In the cryopump's cold finger, a displacer slides in a 50 mm cylinder that separates helium from vacuum. Heights count from the cylinder's lower end.

That end stands in a copper station at 77 K, in a socket of 54 mm bore and 20 mm depth. The upper end, at 184 mm, sits in a room-temperature steel flange, in a socket of 54 mm bore and 9 mm depth. Both joints are permanent, made in a furnace that leaves steel annealed, and need a gap of 0.04 mm a side.

Filled PTFE seals backed by rubber rings run dry between 99 and 166 mm, for 69 million cycles. They must stay near room temperature, and they go in from the top.

Helium reaches 28 bar at worst, and we want a margin of 1.5 on yield. Outside is vacuum. Heat conducted down to the station should stay near 5 W. Make 400 a year.

Pressure asks for a thick wall and heat leak for a thin one, so the wall changes along the length. The cylinder is turned from 304L tube, which conducts little for a metal, and its bore is honed for the dry seals.

Between 26 and 95 mm the wall is 0.8 mm. At 28 bar it sees 2.8 x 50.8 / 1.6 = 89 MPa, against 170 MPa for annealed 304L: a margin of 1.9. It conducts at most 223 K x 0.0123 W/mm K x 128 mm² / 69 mm = 5 W. At the ends' thickness of 1.96 mm this stretch would leak up to 12.7 W.

The top 85 mm stay thick. All the rubber-backed seals run there, and the thicker wall keeps them closer to the warm flange's temperature. How cold the lowest one runs is still to be tested. The lower thick end is 22 mm long and fills the 20 mm socket. Tapers 4 mm long avoid a sharp step.

At the top the bore opens to 52 mm over 2.5 mm, to gather the seals.

CAD program (OpenSCAD, mm):

```openscad
// First cylinder. Its wall stays thick beside the rubber-backed seals, to keep them warm.

$fn = 96;

BASE_Z = 366;
STATION1_Z = 160;
BRAZE_PLAY = 0.08;
EDGE = 0.5;
LEAD_IN = 1;
SEAL_LEAD_IN = 2.5;
WARM_LIP = 2;
BORE1 = 50;
CYLINDER_WALL = 0.8;
END1_D = 54;
END_L = 22;
WAIST_TAPER = 4;
STATION1_FLOOR = 12;
WARM_END_L = 85;
CYLINDER1_Z = STATION1_Z + STATION1_FLOOR;
COLLAR_T = 8;
COLLAR_Z = BASE_Z - COLLAR_T;
CYLINDER1_L = COLLAR_Z - WARM_LIP - CYLINDER1_Z;

// Revolves an outline of (diameter, z).
module turned(points) {
    rotate_extrude()
        polygon([for (p = points) [p[0] / 2, p[1]]]);
}

inside = BORE1;
socket = END1_D;
length = CYLINDER1_L;
top_l = WARM_END_L;

end = socket - BRAZE_PLAY;
thin = inside + 2 * CYLINDER_WALL;

turned([
    [inside, 0],
    [end - 2 * EDGE, 0],
    [end, EDGE],
    [end, END_L],
    [thin, END_L + WAIST_TAPER],
    [thin, length - top_l - WAIST_TAPER],
    [end, length - top_l],
    [end, length],
    [inside + 2 * LEAD_IN, length],
    [inside, length - SEAL_LEAD_IN]
]);
```
